Test tubes of 16 x 100 mm ride in a tilting rack on a shaker. This part is the rack's top: it guides 24 tubes and ties the rack's two ends together.

Datum: middle of the top face, y along the rack.

- Tubes stand in two rows 28 mm apart, 12 in each row at a 25 mm pitch.
- Two spring strips are spot-welded under the top along x = 0. Their spine is 6 mm wide, and tongues press each tube sideways.
- The ends are 58 mm wide and fit underneath, with M3 nuts at (±20, ±154).
- A matching floor part stands below; the rack is 34 mm high in all, and each may take half.
- Full tubes weigh 30 g each and see 13.7 m/s² sideways.
- Washed and steamed at 121 °C; 1,000 a year.

The 24 tubes pull with 24 × 0.03 × 13.7 = 10 N. Their centres of mass lie above the rack's top, so it takes about 15 N, and 1 mm stainless sheet is strong enough. Over a 308 mm span between screws it would still be limp, so both long sides are folded down 16.5 mm. That leaves 1 mm between them and the floor part's sides.

The holes are 17.5 mm. A 16 mm tube drops in easily and the spring tongue takes up the play. Between the rows 10.5 mm of metal remains for the 6 mm spine, and between neighbours in a row 7.5 mm.

The channel is 62 mm wide outside and 60 mm inside, so it slips over the 58 mm ends with 1 mm a side. It is 320 mm long and has four 3.4 mm screw holes. Laser cutting makes all holes in the flat, clear of the bends. Eight shallow dents mark the spot welds.

CAD program (FreeCAD, mm):

```python
"""Rack plate, drawn upside down: z = 0 is its top face, and z points down into the rack."""

import FreeCAD as App
import Part
from FreeCAD import Vector

CLEAR = {3: 3.4, 4: 4.5, 5: 5.5, 6: 6.6}  # screw holes, ISO 273 medium


def corners(x, y):
    return [(-x, -y), (x, -y), (x, y), (-x, y)]


RACK_W = 62
RACK_L = 320
RACK_FLANGE = 16.5
RACK_T = 1
TUBE_HOLE, TUBE_PITCH, TUBE_ROWS, TUBE_N = 17.5, 25, 28, 12
SPOT_D, SPOT_DEPTH, SPOTS = 3.5, 0.1, [(0, side * y) for y in (12.5, 50, 100, 137.5) for side in (-1, 1)]  # dents of the spot welds
RACK_SCREWS = corners(20, 154)


def rounded_block(width, height, length, z, radius):
    """A block along y that stands on z, with its two long bottom edges rounded."""
    block = Part.makeBox(width, length, height, Vector(-width / 2, -length / 2, z))
    edges = [e for e in block.Edges
             if abs(e.CenterOfMass.y) < 1e-6 and abs(e.CenterOfMass.z - z) < 1e-6]
    return block.makeFillet(radius, edges)


def channel(width, height, length, t):
    """A U along y that stands on z = 0, bent at an inside radius of one thickness."""
    outside = rounded_block(width, height, length, 0, 2 * t)
    inside = rounded_block(width - 2 * t, height, length + 2, t, t)
    return outside.cut(inside)


def rack_holes(d, screws=RACK_SCREWS):
    holes = []
    for i in range(2):
        for j in range(TUBE_N):
            x = (i - 0.5) * TUBE_ROWS
            y = (j - (TUBE_N - 1) / 2) * TUBE_PITCH
            holes.append(Part.makeCylinder(d / 2, 3 * RACK_T, Vector(x, y, -RACK_T)))
    for x, y in screws:
        holes.append(Part.makeCylinder(CLEAR[3] / 2, 3 * RACK_T, Vector(x, y, -RACK_T)))
    return holes


def rack_channel(d):
    return channel(RACK_W, RACK_FLANGE, RACK_L, RACK_T).cut(rack_holes(d))


# the dents are in the top face, opposite the springs
dents = [Part.makeCylinder(SPOT_D / 2, SPOT_DEPTH, Vector(x, y, 0)) for x, y in SPOTS]

result = rack_channel(TUBE_HOLE).cut(dents)
Part.show(result)
```
